- Datum: thumbscrew axis where it meets the panel's face; x right, y inward, z up (mm).
- What the hand pulls to swing a steel lever; 40 N at its end, about 60 left of the axis. It also stops the lever on the face at y = 0.
- Steel core, 1.5 thick, z = -6 to 6.5: a leg at x = -9 to 7.7 with its front at y = -3.75, then a 60 degree crank to a tongue centred on y = -11, ending at x = -50. Holes of 4 at x = -33 and -44. The lever's arm joins the leg from below and behind.
- Thumbscrew: 5.6 hole in the leg; its flaring tool needs 8.5 from behind. The knob, 11.2 across with its lower edge rounded 1.2, comes down to 0.9 from the leg.
- Room ahead of the face: 19.
- Badge 15 × 11 × 0.3 on the front.
- UL 94 V-0, 10 to 35 °C; 50,000 a year.

Steel carries most of the load, so the plastic mainly gives shape, cover and a stop. PC-ABS V0 is moulded over the core and keys through its two holes, which saves any fixing.

- **Pad.** 4 thick and 16 high, its back 9.2 off the face for fingers. At least 1.05 covers the steel, even under the 16 × 12 × 0.4 badge recess. Its end curls back toward the face to keep fingers from slipping off.
- **Tip.** It runs 10.5 past the steel, whose end lies under the badge recess, where the pad is 3.6 thick: 40 × 10.5 / (16 × 3.6² / 6) is about 12 MPa.
- **Foot.** 4.9 thick, flat on the face. A tapered well in front takes the knob's lower edge, and an 8.5 well behind admits the flaring tool.
- **Mould.** It opens along y, so the outside has 0.6 degree of draft. Two 3 mm pins steady the tongue from behind and leave small wells in the pad's back, out of sight.

The model, in CadQuery:

```python
"""Grip."""

from math import radians, tan
import cadquery as cq

T = 1.0  # sheet
GLIDE_H = 0.9
LEVER_Z, LEVER_T, LEVER_R, LEVER_EASE = T + GLIDE_H, 1.5, 2.25, 0.75
CORNER = 2
SCREW_Z, LEG_Y = 12.5, -3.75  # the thumbscrew's axis above the shelf under the panel, as LEVER_Z is for the arm; and the leg's front face
LEG_LEFT, LEG_RIGHT, LEG_UP, LEG_DOWN = -9, 7.7, 6.5, 6  # about that axis
TONGUE_X, TONGUE_Y, TONGUE_END = -12.5, -11, -50  # the leg runs on through the grip's crank and pad
KEY_D, KEY_XS = 4, (-33, -44)  # holes that key the grip
GRIP_H, GRIP_LEFT, GRIP_RIGHT, DRAFT = 16, -60.5, 9, 0.6
FOOT_T, PAD_BACK, PAD_FRONT, PAD_TIP, PAD_CURL = 4.9, -9.2, -13.2, -4.5, 6.5
CRANK_FRONT, CRANK_BACK, CRANK_ANGLE, CRANK_R = -11.1, -13.2, 60, (1.5, 4.5)
FOOT_CORNERS, GRIP_EDGE = (0.8, 2.5), 0.4
TIP_T, CURL_T, CURL_INSIDE = 3, 3.5, 3.5  # the pad's end curls back toward the face
BADGE_X, BADGE_W, BADGE_H, BADGE_DEEP = -44.5, 16, 12, 0.4
WELL_D, WELL_MOUTH = 10.8, 11.8
BACK_WELL = 8.5  # room for the flaring tool
PIN_D, PIN_XS = 3, (-25, -38.5)  # the mould's pins steady the tongue from behind


def rounded(*corners):
    """Outline through corners (x, y) or (x, y, radius)."""
    points = [c[:2] for c in corners]
    outline = cq.Sketch().polygon([*points, points[0]])
    for x, y, radius in (c for c in corners if len(c) == 3):
        outline = outline.reset().vertices(cq.selectors.NearestToPointSelector((x, y, 0))).fillet(radius)
    return outline.reset()


def turned(*corners):
    """Solid of revolution about y, from corners (r, y)."""
    return cq.Workplane("XY").polyline(corners).close().revolve(360, (0, 0, 0), (0, 1, 0))


def lever_in_grip():
    """The lever's leg and tongue, about the thumbscrew's axis."""
    mid, bottom = LEVER_T / 2, LEVER_Z - SCREW_Z
    run = (LEG_Y + mid - TONGUE_Y) / tan(radians(CRANK_ANGLE))
    shift = mid * tan(radians(CRANK_ANGLE / 2))
    outside = LEVER_R + LEVER_T
    leg = (  # the leg inside the grip's foot
        cq.Workplane("YZ", origin=(LEG_LEFT, 0, 0))
        .placeSketch(rounded((LEVER_T, bottom), (LEG_Y, bottom, outside), (LEG_Y, LEG_UP), (LEG_Y + LEVER_T, LEG_UP),
                             (LEG_Y + LEVER_T, bottom + LEVER_T, LEVER_R), (LEVER_T, bottom + LEVER_T)))
        .extrude(LEG_RIGHT - LEG_LEFT)
    )
    tongue = (
        cq.Workplane("XY", origin=(0, 0, -LEG_DOWN))
        .placeSketch(rounded((LEG_LEFT, LEG_Y), (TONGUE_X + shift, LEG_Y, LEVER_R),
                             (TONGUE_X - run + shift, TONGUE_Y - mid, outside), (TONGUE_END, TONGUE_Y - mid),
                             (TONGUE_END, TONGUE_Y + mid), (TONGUE_X - run - shift, TONGUE_Y + mid, LEVER_R),
                             (TONGUE_X - shift, LEG_Y + LEVER_T, outside), (LEG_LEFT, LEG_Y + LEVER_T)))
        .extrude(LEG_DOWN + LEG_UP)
    )
    keys = (
        cq.Workplane("XZ", origin=(0, TONGUE_Y - mid, 0))
        .pushPoints([(key, 0) for key in KEY_XS])
        .circle(KEY_D / 2)
        .extrude(-LEVER_T)
    )
    return (
        leg.union(tongue)
        .edges("|Y").edges("<X or (>X and >Z)").fillet(CORNER)
        .edges(cq.selectors.NearestToPointSelector((LEG_LEFT, LEG_Y + mid, -LEG_DOWN))).fillet(LEVER_EASE)
        .cut(keys)
    )


def grip_back():
    """The grip's back in plan, from the foot to the tip of the pad."""
    run = -PAD_BACK / tan(radians(CRANK_ANGLE))
    return [(CRANK_BACK, 0, CRANK_R[1]), (CRANK_BACK - run, PAD_BACK, CRANK_R[0]), (GRIP_LEFT + CURL_T, PAD_BACK, CURL_INSIDE), (GRIP_LEFT + TIP_T, PAD_TIP)]


def make_grip_body():
    """The grip before the lever's leg and the wells are taken out."""
    run, lean = (-PAD_FRONT - FOOT_T) / tan(radians(CRANK_ANGLE)), (PAD_TIP - PAD_FRONT) * tan(radians(2 * DRAFT))
    face = (  # seen from the front
        cq.Workplane("XZ")
        .placeSketch(rounded((GRIP_LEFT - 1, -GRIP_H / 2), (GRIP_RIGHT, -GRIP_H / 2, FOOT_CORNERS[0]),
                             (GRIP_RIGHT, GRIP_H / 2, FOOT_CORNERS[1]), (GRIP_LEFT - 1, GRIP_H / 2)))
        .extrude(1 - PAD_FRONT, taper=DRAFT)
    )
    plan = (  # foot, crank and pad
        cq.Workplane("XY")
        .placeSketch(rounded((GRIP_RIGHT + 1, 0), *grip_back(), (GRIP_LEFT, PAD_TIP), (GRIP_LEFT + lean, PAD_FRONT, PAD_CURL),
                             (CRANK_FRONT - run, PAD_FRONT, CRANK_R[1]), (CRANK_FRONT, -FOOT_T, CRANK_R[0]), (GRIP_RIGHT + 1, -FOOT_T)))
        .extrude(GRIP_H, both=True)
    )
    body = face.intersect(plan)
    front = [edge for f in body.faces().vals() if f.normalAt().y < -0.015 for edge in f.Edges()]
    rim = [edge for edge in front
           if sum(edge.isSame(other) for other in front) == 1 and edge.Center().x > GRIP_LEFT + 0.01]
    body = body.newObject(rim).fillet(GRIP_EDGE)  # the front's rim
    badge = (
        cq.Workplane("ZX", origin=(BADGE_X, PAD_FRONT, 0))
        .placeSketch(cq.Sketch().rect(BADGE_H, BADGE_W).vertices().fillet(0.6).reset())
        .extrude(BADGE_DEEP, taper=3)
    )
    return body.cut(badge)


def grip_wells():
    """The well that the knob sinks into; then those from behind, to the leg and to the tongue."""
    leg_back, tongue_back = LEG_Y + LEVER_T, TONGUE_Y + LEVER_T / 2
    front = turned((0, LEG_Y), (WELL_D / 2, LEG_Y), (WELL_MOUTH / 2, -FOOT_T), (0, -FOOT_T))
    back = turned((0, 0), (BACK_WELL / 2 + 0.1, 0), (BACK_WELL / 2, leg_back), (0, leg_back))
    pin = turned((0, PAD_BACK), (PIN_D / 2 + 0.1, PAD_BACK), (PIN_D / 2, tongue_back), (0, tongue_back))
    return [front, back, *[pin.translate((x, 0, 0)) for x in PIN_XS]]


grip = make_grip_body()
for hollow in [*grip_wells(), lever_in_grip()]:
    grip = grip.cut(hollow)

result = grip
```
